- Catches a folding drone's arm or leg at an end of its swing, and stops it there.
- The limb is a 16 mm carbon tube that enters sideways, midway between two flat plates 22 mm apart.
- Each plate has two 2.7 mm holes for M2.5 screws, 9.5 and 18.5 mm behind the seated tube's axis.
- On an open arm, the tube pushes toward one plate with 118 N. Motor torque of 0.5 N m, about a pivot 34.5 mm away, pulls it toward the mouth with 14.5 N.
- It must release by hand: at most 40 N at the limb's end, some 255 mm from the pivot.
- 2,000 folds, outdoors, in damp air and sun.
- 30,000 a year.

A springy mouth locks the tube without a loose part, and 30,000 a year justify a mould. The clip is moulded in unfilled acetal, stabilised against sunlight, because it bears the jaws' bending and damp hardly changes it.

The mouth is 15.3 mm at the parting, so each rounded lip reaches 0.35 mm over the tube. The lips stay slightly sprung on the seated tube and draw it home. The closed back is the stop.

The 2,000 folds settle the material. From lip to root the jaws are some 10 mm long, and about 3 mm thick where they bend, so opening by 0.35 mm strains them by roughly 1.5 × 3 × 0.35 / 10² = 1.6%. PBT-GF30 bears about 0.9% again and again. A mouth of 15.6 mm would not cure it: the lips would also sit 0.8 mm nearer the root, and the strain would still be 1.5 × 3 × 0.2 / 9.2² = 1.1%. Acetal bears 2% or more again and again, so the catch keeps its 0.35 mm a side. It shrinks by about 2% as it cools, some 0.3 mm across the mouth, and the mould is cut to allow for that.

The jaws are about 2.75 mm thick beside the tube. They stand 0.25 mm off the plates there and about 0.9 mm at the tips, which gives them room to open. Acetal has under a third of PBT-GF30's stiffness, so under thrust the loaded jaw gives up to some 0.3 mm at the lip. The plate is 0.4 mm away there, so the jaw does not reach it and carries the 118 N itself, at up to some 35 MPa; acetal yields above 60 MPa.

The clip is 9 mm wide. It is moulded round four brass inserts, two toward each plate, whose waists lock them in. The parting runs through the insert axes, with draft both ways. Pockets and a rear notch thin the thick back. Release force and wear are still to be tested, and so is the softer catch's hold against the 14.5 N.

The part in CadQuery (millimetres):

```python
"""Tube clip."""

from math import cos, radians, sin, sqrt, tan
import cadquery as cq

TUBE_D = 16
INSERT_D, INSERT_L = 3.5, 5  # over the knurl; the clip is moulded round it
INSERT_WAIST_D, INSERT_WAIST_L = 3.1, 1.2  # the plastic in this groove holds it in
DRAFT = 1
SEAT_DRAFT = 0.6
CORE_R = 0.8
GAP = 22
CLIP_T = 9
CLIP_BACK, CLIP_TIP = 21.8, 9.2  # from the tube's axis
CLIP_SCREWS = (9.5, 18.5)  # behind the tube's axis
# Opening the mouth strains the jaws by some 1.6%; acetal bears that again and again, PBT-GF30 does not.
CLIP_MOUTH = 15.3  # at the parting; the draft widens it toward the faces
LIP_R, LIP_NIP = 1.5, 0.1  # nip: how far a lip stays sprung on the seated tube
LIP_FLANK, LIP_LEAD_IN = 30, 8  # degrees
JAW_SEAT_END, JAW_ROOT, JAW_CROWN, JAW_TIP = 7.5, 6, 10.9, 10.1  # the relief lets the jaws open between the plates
JAW_WAIST = 10.75  # over the tube's axis
CLIP_NOTCH_W, CLIP_NOTCH_DEPTH = 7, 5.5
CLIP_R, CLIP_TIP_R, CLIP_BLEND = 1.5, 0.5, 4
CLIP_EDGE_R = 1  # round the outer face
CLIP_SKIN = 2.5
CLIP_CORES = [(-12, 0, 3.6, 7), (-14, 6.7, 2.4, 3.6), (-14, -6.7, 2.4, 3.6)]  # x, y, width, height
LIP_AT = sqrt((TUBE_D / 2 + LIP_R - LIP_NIP) ** 2 - (CLIP_MOUTH / 2 + LIP_R) ** 2)  # ahead of the tube's axis


def along(origin, angle, ahead, left=0):
    """The point so far ahead of and to the left of origin, looking along angle."""
    c, s = cos(radians(angle)), sin(radians(angle))
    return origin[0] + ahead * c - left * s, origin[1] + ahead * s + left * c


def rounded(corners):
    """A face through corners (x, y, radius), given anticlockwise."""
    points = [c[:2] for c in corners]
    face = cq.Sketch().polygon(points + points[:1])
    for x, y, radius in corners:
        if radius:
            face = face.vertices(cq.selectors.NearestToPointSelector((x, y, 0))).fillet(radius).reset()
    return face


def cored_pocket(x, y, z, width, length, depth):
    """The room of a moulded pocket that rises from (x, y, z), with its draft."""
    section = cq.Sketch().rect(width, length).vertices().fillet(CORE_R).reset()
    return cq.Workplane("XY", origin=(x, y, z)).placeSketch(section).extrude(depth, taper=DRAFT)


def insert_body():
    """The outside of an insert, down from z = 0."""
    groove = (
        cq.Workplane("XY")
        .workplane(offset=-INSERT_L / 2)
        .circle(INSERT_D)
        .circle(INSERT_WAIST_D / 2)
        .extrude(INSERT_WAIST_L / 2, both=True)
    )
    return cq.Workplane("XY").circle(INSERT_D / 2).extrude(-INSERT_L).cut(groove)


def clip_opening(reach):
    """The seat, the mouth between the two lips, and the room round their tips."""
    half_angle, lean = (LIP_FLANK + LIP_LEAD_IN) / 2, (LIP_FLANK - LIP_LEAD_IN) / 2
    point = along((LIP_AT, CLIP_MOUTH / 2 + LIP_R), -90 - lean, LIP_R / cos(radians(half_angle)))
    flare, tip = point[1] + (CLIP_TIP - point[0]) * tan(radians(LIP_LEAD_IN)), (CLIP_TIP, JAW_TIP - CLIP_TIP_R)
    section = rounded([
        (*point, LIP_R), (CLIP_TIP, flare, CLIP_TIP_R), (*tip, CLIP_TIP_R), (*along(tip, 135, GAP), 0), (*along(point, 180 - LIP_FLANK, CLIP_TIP), 0)])
    lip = cq.Workplane("XY").placeSketch(section).extrude(reach, taper=SEAT_DRAFT)
    seat = cq.Workplane("XY").circle(TUBE_D / 2).extrude(reach, taper=-SEAT_DRAFT)
    mouth = cq.Workplane("XY").center(LIP_AT + CLIP_TIP / 2, 0).rect(CLIP_TIP, GAP).extrude(reach)
    return seat.union(mouth).cut(lip).cut(lip.mirror("XZ"))


def clip_side(reach):
    """What lies between the parting at z = 0 and one face of a clip, with its draft."""
    side = [
        (CLIP_TIP + CLIP_TIP_R, JAW_TIP, 0), (0, JAW_WAIST, CLIP_BLEND), (-JAW_ROOT, JAW_CROWN, CLIP_R),
        (-JAW_SEAT_END, GAP / 2, CLIP_R), (-CLIP_BACK, GAP / 2, CLIP_R)]
    notch_corners = cq.selectors.BoxSelector(
        (-CLIP_BACK - 0.5, -CLIP_NOTCH_W / 2 - 0.5, -1), (-CLIP_BACK + 0.5, CLIP_NOTCH_W / 2 + 0.5, 1))
    section = (
        rounded(side + [(x, -y, r) for x, y, r in reversed(side)])
        .push([(-CLIP_BACK, 0)])
        .slot(2 * CLIP_NOTCH_DEPTH - CLIP_NOTCH_W, CLIP_NOTCH_W, mode="s")
        .reset()
        .vertices(notch_corners)
        .fillet(CLIP_R)
        .reset()
    )
    blank = cq.Workplane("XY").placeSketch(section).extrude(reach, taper=SEAT_DRAFT)
    if reach > 0:
        blank = blank.faces(">Z").edges("not >X").fillet(CLIP_EDGE_R)
    return blank.cut(clip_opening(reach))


width = CLIP_T

inner = CLIP_T / 2 - width
clip = clip_side(CLIP_T / 2).union(clip_side(inner))
for x, y, w, h in CLIP_CORES:
    clip = clip.cut(cored_pocket(x, y, inner, w, h, width - CLIP_SKIN))

body = insert_body()
for side in (1, -1):
    for back in CLIP_SCREWS:
        clip = clip.cut(body.rotate((0, 0, 0), (1, 0, 0), -90 * side).translate((-back, side * GAP / 2, 0)))

result = clip
```
